Design the piece that clamps five nylon straps, each 3.5 x 0.4 mm, to the swinging arm that works a robot hand. The arm offers a flat face 12 mm wide and 50 mm long with M1.6 threads 3.5 and 10.5 mm either side of its middle. Measured from that middle toward the thumb, the straps cross the centre line at 14, 7, 0, -7 and -14 mm. On their way to the hand they lean toward the thumb side by 22, 10, 2, -2 and -11 degrees. Each strap may have to hold 83 N alone, when one finger is blocked, and it flexes where it leaves the clamp every time the hand moves. Straps are replaced in service. The hand is used indoors; 500 of these are needed a year.

To hold 83 N between two faces at a friction of 0.3, a strap needs 138 N of squeeze. Five need 690 N, so the bar should be stiff and press on the straps alone. It is 2 mm aluminium 5052-H32, 51 x 11 mm, laser-cut and then milled on one face.

The bar has six 1.8 mm screw holes, 3.5, 10.5 and 17.5 mm either side of its middle, so each strap has a screw on both sides. The inner four must give 138 N each and the outer two 69 N. That loads the bar with at most 69 x 3.5 = 242 N mm, over the middle of a strap, or about 70 MPa; this alloy yields at about 190.

The arm's four threads alone are not enough, because the two end straps lie 3.5 mm outside them. An even squeeze, with 173 N from each of four screws, would load the bar with 725 N mm at the inner screw holes, about 250 MPa. The bar would bend instead, an end strap would get at most about half of its screw's 173 N, and it would hold some 52 N of the 83 N. The arm's designer is therefore asked for two more M1.6 threads, 17.5 mm either side of the middle; they lie 7.5 mm inside the ends of the flat face.

Each strap lies in its own lane, 3.7 mm wide and set at the strap's angle, so it cannot creep sideways. The lanes are 0.2 mm deep, half the strap's thickness; the bar therefore bears on the straps and stays 0.2 mm off the arm. The steepest lane still leaves 0.5 mm of metal beside a screw hole.

Only a pad 5 mm wide along the middle presses. Either side of it the face is cut back 0.8 mm, so a strap can bend gently where it leaves instead of kinking at an edge.

The part in build123d (millimetres):

```python
"""Clamp bar. Its underside lies on z = 0, and the hand is toward -y."""

from build123d import *

DRIVE_FACE = 27.5
IDLER_FACE = -25.5
DISC_MIDDLE = (DRIVE_FACE + IDLER_FACE) / 2
M16_CLEAR = 1.8
BAR_L, BAR_W, BAR_R, BAR_T = 51, 11, 2, 2
PAD_W, REBATE = 5, 0.8  # the bar presses only along its middle, so that a tie bends gently where it leaves
LANE_W, LANE_DEPTH = 3.7, 0.2  # a lane in the pad for each tie
TIE_PITCH = 7
BAR_SCREWS = [DISC_MIDDLE + TIE_PITCH * (k - 2.5) for k in range(6)]  # one on both sides of every tie
TIE_SLANTS = {"thumb": 22, "index": 10, "middle": 2, "ring": -2, "little": -11}
TIE_LANES = {name: DISC_MIDDLE + TIE_PITCH * (2 - k) for k, name in enumerate(TIE_SLANTS)}


def lane_places():
    """Where each lane crosses the middle of the clamp bar; its tie runs along y."""
    return [Pos(TIE_LANES[name] - DISC_MIDDLE, 0) * Rot(0, 0, slant) for name, slant in TIE_SLANTS.items()]


with BuildPart() as bar:
    with BuildSketch():
        RectangleRounded(BAR_L, BAR_W, BAR_R)
        with GridLocations(TIE_PITCH, 1, len(BAR_SCREWS), 1):
            Circle(M16_CLEAR / 2, mode=Mode.SUBTRACT)
    extrude(amount=BAR_T)
    with BuildSketch():
        Rectangle(BAR_L, BAR_W)
        Rectangle(BAR_L, PAD_W, mode=Mode.SUBTRACT)
    extrude(amount=REBATE, mode=Mode.SUBTRACT)
    with BuildSketch():
        with Locations(lane_places()):
            Rectangle(LANE_W, BAR_W)
    extrude(amount=LANE_DEPTH, mode=Mode.SUBTRACT)

result = bar.part
```
